Leads and hoses leave a machine's control cabinet through an opening in its floor. They must be tied to something firm there, so that a tug outside does not reach the terminals.

- Floor: 3 mm steel. Opening: 280 mm wide and 140 mm deep, with a rubber seal whose rim stands 2 mm high and 2 mm beyond the edge.
- The leads come down upright in two rows, 13 mm apart from lead to lead. The rear row's centre is 6.5 mm behind the middle of the opening. Most are 5 to 10 mm thick.
- Any lead must be tied singly with a common cable tie.
- Pull: 100 N, also square to the row.
- The seal must be replaceable.
- 200 a year.

The leads stand over the hole, so the tie bar has to bridge it. A flat piece of 3 mm DC01, laser-cut, does so without a bend. It is 360 mm wide and 70 mm high, is welded to the floor on two feet 35 mm wide, and is powder-coated with the cabinet.

Between the feet it is cut away over 290 mm and 20 mm high, which clears the seal's rim, so the seal comes out from below.

The front face stands 13 mm behind the opening's middle, close behind the rear row. Twenty-one upright slots of 4 x 12 mm, at the leads' own pitch of 13 mm, let a tie go round any lead.

A 100 N pull square to the plate bends the bridge most: 100 x 290/4 = 7250 N mm. At a slot 38 mm of height is left, and 7250/(38 x 3²/6) = 127 MPa. DC01 yields at about 140, so the margin is small.

The part in CadQuery (millimetres):

```python
"""Cable comb.

x and y count from the cabinet's front corner, y toward the rear, and z from the ground.
The opening's middle is at x 580, y 1360, and the top of the cabinet's floor at z 93.
"""

import cadquery as cq

HEAVY_SHEET = 3
CABINET_Z = (93, 1535)
ENTRY_X = (440, 720)
ENTRY_Y = (1290, 1430)


def mid(span):
    return (span[0] + span[1]) / 2


def size(span):
    return abs(span[1] - span[0])


# the leads are tied to it before they leave
rear, floor = mid(ENTRY_Y) + 13 + HEAVY_SHEET, CABINET_Z[0]
sheet = cq.Workplane("XZ", origin=(mid(ENTRY_X), rear, floor))

comb = sheet.rect(size(ENTRY_X) + 80, 70, centered=(True, False)).extrude(HEAVY_SHEET)
notch = sheet.rect(size(ENTRY_X) + 10, 20, centered=(True, False)).extrude(HEAVY_SHEET)
slots = sheet.center(0, 45).rarray(13, 1, 21, 1).slot2D(12, 4, 90).extrude(HEAVY_SHEET)

result = comb.cut(notch).cut(slots)
```
